Inside a C14 mains plug, one insulating part must set three pins at their pitch while soft PVC is moulded round it from behind. Datum: z from the plug's mouth to the cord, y towards earth.

- Pins at (±7, -2) and (0, 2), line to neutral 14 ±0.2 mm.
- Each pin has a 2 x 4 mm blade forward of z = 19.5, a 5 mm round collar to z = 22.2, and a 2.9 mm barrel to z = 27.8. Wires are already crimped on, so the carrier goes on over the blades.
- The plug's recess ends at z = 17. A steel core in the PVC mould can give support there.
- Unplugging pulls the pins forward with 50 N in all.
- Stray strands mustn't reach the next pole; wire insulation starts at z = 28.
- Room: 25 x 17 mm to z = 23, then 22 x 15 mm to z = 30. The plug's skin is rounded, so both lose a 45° bevel at each corner, 6 mm on the earth side and 3 mm on the other.
- V-0, pins up to 70 °C, 500,000 a year.

PBT-GF30 V0 takes up little moisture, so it holds the pitch, and it injection moulds straight along z. The plate is 22 x 13.6 mm and 4 mm thick, with two corners bevelled on the earth side.

Each collar presses into a 4.96 mm seat, 2.7 mm deep. The 0.04 mm of interference strains the seat by 0.04 / 4.96 = 0.8%. The seat ends on a shoulder round the blade's slot, with (π/4 x 4.96²) - 2.1 x 4.1 = 10.7 mm² of bearing. Even if one pin took all 50 N, that is 4.7 MPa. The slots clear the blades by 0.1 mm in all, so the collars do the locating.

Three pads, 1.2 mm high, reach the recess's floor. The steel core bears on them and holds the carrier against the melt, while PVC fills the space between.

Two barriers, 1.6 mm thick, stand between the barrels. They reach z = 28.7, past the start of the insulation.

The model, in OpenSCAD:

```openscad
// Pin carrier. The crimped pins are pushed in from the rear until their knurled collars seat.

$fn = 96;
eps = 0.01;

DRAFT = 0.5;
PITCH = 14;
EARTH_OFF = 4;
PIN_T = 2;
PIN_W = 4;
POLES = [[-PITCH / 2, -EARTH_OFF / 2], [PITCH / 2, -EARTH_OFF / 2], [0, EARTH_OFF / 2]];
RECESS_L = 17;
COLLAR_D = 5;
COLLAR_Z = [19.5, 22.2];
CARRIER = [22, 13.6, 4.5, 2];  // width, height, bevel, radius
CARRIER_Z = [18.2, COLLAR_Z[1]];
PAD = [4.4, 6.4, 1];  // round each blade, flush with the recess's floor: the pads bear on the mould's core
COLLAR_FIT = 0.04;  // on the diameter
BLADE_PLAY = 0.1;  // across the blade
BARRIER_T = 1.6;
BARRIER_H = 6.5;

// A round post that narrows upwards by the draft.
module drafted_post(r, h) {
    cylinder(h = h, r1 = r, r2 = r - h * tan(2 * DRAFT));
}

// The coupler's outline, with two corners bevelled on the earth side.
module keyed(width, height, bevel, radius, h) {
    // centres of the corner radii
    x = width / 2 - radius;
    y = height / 2 - radius;
    b = bevel - radius * (2 - sqrt(2));
    hull()
        for (p = [[-x, -y], [x, -y], [x, y - b], [x - b, y], [b - x, y], [-x, y - b]])
            translate(p) drafted_post(radius, h);
}

// Extrudes a 2D section at every pole.
module pole_bars(z0, z1) {
    for (p = POLES)
        translate([p[0], p[1], z0])
            linear_extrude(z1 - z0) children();
}

module barrier() {
    y = (CARRIER[1] - 2 - BARRIER_T) / 2;
    hull()
        for (s = [-1, 1])
            translate([0, s * y, -eps])
                drafted_post(BARRIER_T / 2 + eps * tan(2 * DRAFT), BARRIER_H + eps);
}

module carrier_block() {
    translate([0, 0, CARRIER_Z[0]])
        keyed(CARRIER[0], CARRIER[1], CARRIER[2], CARRIER[3], CARRIER_Z[1] - CARRIER_Z[0]);

    // pads
    pole_bars(RECESS_L, CARRIER_Z[0] + eps)
        offset(r = PAD[2]) offset(delta = -PAD[2])
            square([PAD[0], PAD[1]], center = true);

    // barriers keep stray strands from the next pole
    for (x = [-PITCH / 4, PITCH / 4])
        translate([x, 0, CARRIER_Z[1]]) barrier();
}

difference() {
    carrier_block();

    // blades
    pole_bars(RECESS_L - eps, COLLAR_Z[0] + eps)
        square([PIN_T + BLADE_PLAY, PIN_W + BLADE_PLAY], center = true);

    // collars
    pole_bars(COLLAR_Z[0], COLLAR_Z[1] + eps)
        circle(d = COLLAR_D - COLLAR_FIT);
}
```
